- Two of these per instrument, 3,000 a year, turn a 20 mm forward push into a 10 mm downward stroke at each end of a crossbar.
- Datum: the crossbar's pin in its raised place; x runs back, y up.
- Pin: steel, 5 across, standing 4 out of the bar's end, guided to move only down.
- Guides: two fixed shoulder screws, 4 across and 4 long under the head, at (0, 9.5) and (24, 9.5) when raised. They also limit the travel.
- Pusher: a steel tenon, 4 thick and 8 high, centred at (39.5, -6). It needs about 0.25 play along the travel and 0.5 in height.
- Room across: 4.5, between the bar's end and a side wall.
- Load: 27.5 N up from the pin, 49 N in a fault.
- It slides on steel without grease, indoors.

Sliding dry on steel pins suggests acetal, and 3,000 a year repays a mould. The plate is 56 × 31.5 and 3.8 thick, so it runs with 0.2 play under the screw heads.

The slanted slot falls 10 over 20, about 27 degrees. It is 5.25 wide for the 5 mm pin and runs 0.4 past each end, so the pin never bottoms and the guide slot alone sets the travel. The pin presses with 27.5 / cos 27° = 31 N. Round on a flat flank, it touches along a line 3.4 long. With acetal's modulus of 2,800 MPa and Poisson's ratio of 0.35, so 3,190 MPa in Hertz's formula, the peak is √(31 / 3.4 × 3,190 / (π × 2.5)) = 61 MPa, and 81 MPa in a fault. Acetal that yields at 65 MPa starts to give under such a line at about 1.7 times that, 110 MPa, so a full line holds. The draft puts the load on the slot's middle first, where the peak is higher until a track beds in.

The straight guide slot is 48 long: the 24 between the screws, 20 of travel and one screw's width. The window for the tenon is 4.25 × 8.5.

The left and right plates face opposite ways. I part the mould in the middle plane and draft both halves alike, so one moulding serves both sides.

CAD program (build123d, mm):

```python
"""Cam plate."""

from build123d import *

CUT = Mode.SUBTRACT
DRAFT = 0.6
BLOCK_Y = -5
PLATEN = (86, 38, 5)
PLATEN_Z = 119
STUD_L = 30
BAR = (120, 15, 10)
PIN_D = 5
BAR_Z = PLATEN_Z + PLATEN[2] + STUD_L - BAR[2] / 2
CAM_TRAVEL = 20
LID_TRAVEL = 10
CAM_T = 3.8
PLAY = 0.25
GUIDE_Z, GUIDE_YS = BAR_Z + 9.5, (BLOCK_Y, BLOCK_Y + 24)
STEPPER_Z = BAR_Z - 6
YOKE_Y = 34.5
YOKE_T = 4
TENON = 8

guide, span = GUIDE_Z - BAR_Z, GUIDE_YS[1] - GUIDE_YS[0] + CAM_TRAVEL
with BuildPart() as cam:
    with BuildSketch():
        with Locations((span / 2, (guide - LID_TRAVEL) / 2)):
            RectangleRounded(span + 12, guide + LID_TRAVEL + 12, 3)
    extrude(amount=CAM_T / 2, taper=DRAFT, both=True)
    with BuildSketch():
        SlotCenterPoint((CAM_TRAVEL / 2, -LID_TRAVEL / 2), (-0.4, 0.2), PIN_D + PLAY)
        with Locations((span / 2, guide)):  # its ends stop the plate against the guide screws
            RectangleRounded(span + 4, 4 + PLAY, 1.9)
        with Locations((YOKE_Y - BLOCK_Y, STEPPER_Z - BAR_Z)):
            Rectangle(YOKE_T + PLAY, TENON + 2 * PLAY)  # window for the pusher's tenon, with its play
    extrude(amount=CAM_T / 2, taper=-DRAFT, both=True, mode=CUT)

result = cam.part
```
